- Turning part of a spring-applied holding brake on a motor shaft
- Clamped with 56 N between two flat steel faces: a fixed plate, bore 17, and a sliding armature, bore 9, both 35.4 across
- Must hold 0.32 N·m with a good margin
- Driven by a steel square 12 across flats and 15.4 over its trimmed corners; slides along it when released
- Rocking on the square: 1.2° in all at most
- Three posts, 3.6 across on a 31.8 circle, stand round it
- 2.6 between the steel faces when released, of which 0.1 is the air gap
- Dry, about 100 °C; 50,000 a year

Using both faces, 56 N at a mean radius of 12 mm needs a friction of 0.24 to hold 0.32 N·m. A phenolic friction compound gives about 0.4, so the disc slips at 0.54 N·m.

The posts leave a circle of 28.2 mm, and the disc takes 27. Only a land from 21 to 27 mm rubs. The middle lies 0.2 mm lower on each side, which keeps the friction at a known radius. The pressure is 56 / 226 = 0.25 MPa.

The square hole is 12.08 mm, which lets the disc slide and rock by 0.95°. Both its mouths have a lead-in, so the disc can go on either way round.

It is compression moulded, then both lands are faced to 2.5 mm, since every hundredth comes off the 0.1 mm air gap. The square is broached.

The model, in build123d:

```python
"""Friction disc. Rubs on the outer land of each face, and slides on the hub's square, which finds a lead-in on either side."""

from math import radians, sin, tan
from build123d import *

LEAD_IN = 0.3
DISC_D, DISC_T, DISC_LAND_D, DISC_RELIEF, DISC_CORNER_R = 27, 2.5, 21, 0.2, 1
HUB_AF = 12
HUB_PLAY = 0.08


def shape(corners, plane=Plane.XY):
    """A polygon of (x, y) or (x, y, corner radius)."""
    with BuildSketch(plane) as sketch:
        with BuildLine():
            spans = []
            for k, corner in enumerate(corners):
                at = Vector(*corner[:2])
                back, on = ((Vector(*corners[n % len(corners)][:2]) - at).normalized() for n in (k - 1, k + 1))
                r, half = (corner[2] if len(corner) > 2 else 0), radians(back.get_angle(on)) / 2
                spans.append((at + back * r / tan(half), at + on * r / tan(half)))
                if r:
                    ThreePointArc(spans[-1][0], at + (back + on).normalized() * (r / sin(half) - r), spans[-1][1])
            for before, after in zip(spans, spans[1:] + spans[:1]):
                Line(before[1], after[0])
        make_face()
    return sketch.sketch


def level(z):
    return Plane.XY.offset(z)


def section(points):
    """Half the section of a round piece, from (diameter, z) or (diameter, z, corner radius)."""
    return shape([(d / 2, *rest) for d, *rest in points], Plane.XZ)


stock = 0.0

r, t, land, square = DISC_RELIEF, DISC_T, DISC_LAND_D + 2 * stock, HUB_AF + HUB_PLAY
with BuildPart() as disc:
    revolve(section([(0, r), (DISC_LAND_D - 2 * r, r), (land, -stock), (DISC_D, -stock), (DISC_D, t + stock), (land, t + stock), (DISC_LAND_D - 2 * r, t - r), (0, t - r)]), Axis.Z)
    for z, more in ((r, LEAD_IN), (r + LEAD_IN + stock, -stock), (t - r - LEAD_IN - stock, -stock), (t - r, LEAD_IN)):
        with BuildSketch(level(z)):
            RectangleRounded(square + 2 * more, square + 2 * more, DISC_CORNER_R + more, rotation=45)
    loft(ruled=True, mode=Mode.SUBTRACT)

result = disc.part
```
